A squeegee's rubber rear blade is clamped along the convex side of a curved beam. Design the strip that clamps it; 200 a year.

1. Datum: the centre of the beam's arc, and the floor.
2. The beam's rear face has a radius of 1,110 mm and runs 27.1° to each side of the middle. It lies between 33 and 58 mm above the floor.
3. The blade is 4 mm thick and reaches from the floor to 57 mm.
4. Eight M5 button-head screws enter the beam at 45 mm height, at 3, 10, 17 and 24° to each side.
5. The blade must lie against the beam between the screws too, so that no air leaks behind it.
6. A toggle latch, 60 × 18 mm, will be attached to the strip 22° left of the middle.
7. Dirty water, detergent, and regular removal to change blades.

The strip must press evenly between screws that are up to 136 mm apart. A straight strip pulled round the beam by its screws would stand off at its ends, beyond the last ones, so this one is rolled to its fitted shape, with an inner radius of 1,114 mm: the beam's face plus the blade.

It is 2 mm stainless steel 304, which stands the water without a coating that removal would chip, and takes a welded latch. It is 25 mm high, from 32 to 57 mm above the floor. The top is level with the blade's, and the lower edge reaches 1 mm below the beam, so the rubber is held over nearly the beam's full height and bends freely below it.

The strip is about 1,055 mm long. Its eight 5.5 mm holes are laser cut while it is flat, at the spacing that they need after rolling.

The model, in build123d:

```python
"""Rear band."""

from build123d import *

BEAM_R = 1090
BEAM_ANGLE = 27.1
BEAM = (40, 25)
BEAM_Z = 58
BLADE_T = 4
BAND_T = 2
BAND_ANGLES = (3, 10, 17, 24)
BAND_Z = BEAM_Z - 13
BAND_EDGES = (BEAM_Z - BEAM[1] - 1, BEAM_Z - 1)
CLEAR = {3: 3.4, 4: 4.5, 5: 5.5, 6: 6.6, 8: 9, 10: 11}
FOOT = (Align.CENTER, Align.CENTER, Align.MIN)


def mirrored(place):
    flip, plane = lambda v: Vector(-v.X, v.Y, v.Z), Plane(place)
    return Plane(flip(plane.origin), x_dir=-flip(plane.x_dir), z_dir=flip(plane.z_dir)).location


both = lambda *places: [*places, *map(mirrored, places)]


def drill(places, d, depth, above=0):
    """Round holes down from each place, in the part that is being built."""
    with Locations(*[at * Pos(0, 0, -depth) for at in places]):
        Cylinder(d / 2, depth + above, align=FOOT, mode=Mode.SUBTRACT)


def rounded_polygon(corners):
    """A sketch through (a, b) or (a, b, radius)."""
    with BuildSketch() as outline:
        with BuildLine():
            Polyline(*[c[:2] for c in corners], close=True)
        make_face()
        for a, b, radius in (c for c in corners if len(c) > 2):
            fillet(outline.vertices().sort_by_distance((a, b))[0], radius)
    return outline.sketch


on_beam = lambda angle, z, out=0: Rot(0, 0, -angle) * Pos(0, BEAM_R + out, z)
BAND_OUT = BEAM[0] / 2 + BLADE_T + BAND_T
BAND_SCREWS = {way: both(*[on_beam(angle, BAND_Z, way * BAND_OUT) * Rot(-90 * way, 0, 0) for angle in BAND_ANGLES]) for way in (1, -1)}


def arc_bar(out, z):
    """A curved bar between these distances outside the beam's middle line, and these heights."""
    start = Plane.YZ.rotated((0, 0, -BEAM_ANGLE))
    revolve(start * rounded_polygon([(BEAM_R + out[0], z[0]), (BEAM_R + out[1], z[0]), (BEAM_R + out[1], z[1]), (BEAM_R + out[0], z[1])]), Axis.Z, 2 * BEAM_ANGLE)


way = 1
inner = BEAM[0] / 2 + BLADE_T
t = BAND_T
z = BAND_EDGES

with BuildPart() as curved:
    arc_bar((way * inner, way * (inner + t)), z)
    drill(BAND_SCREWS[way], CLEAR[5], 8, above=1)

result = curved.part
```
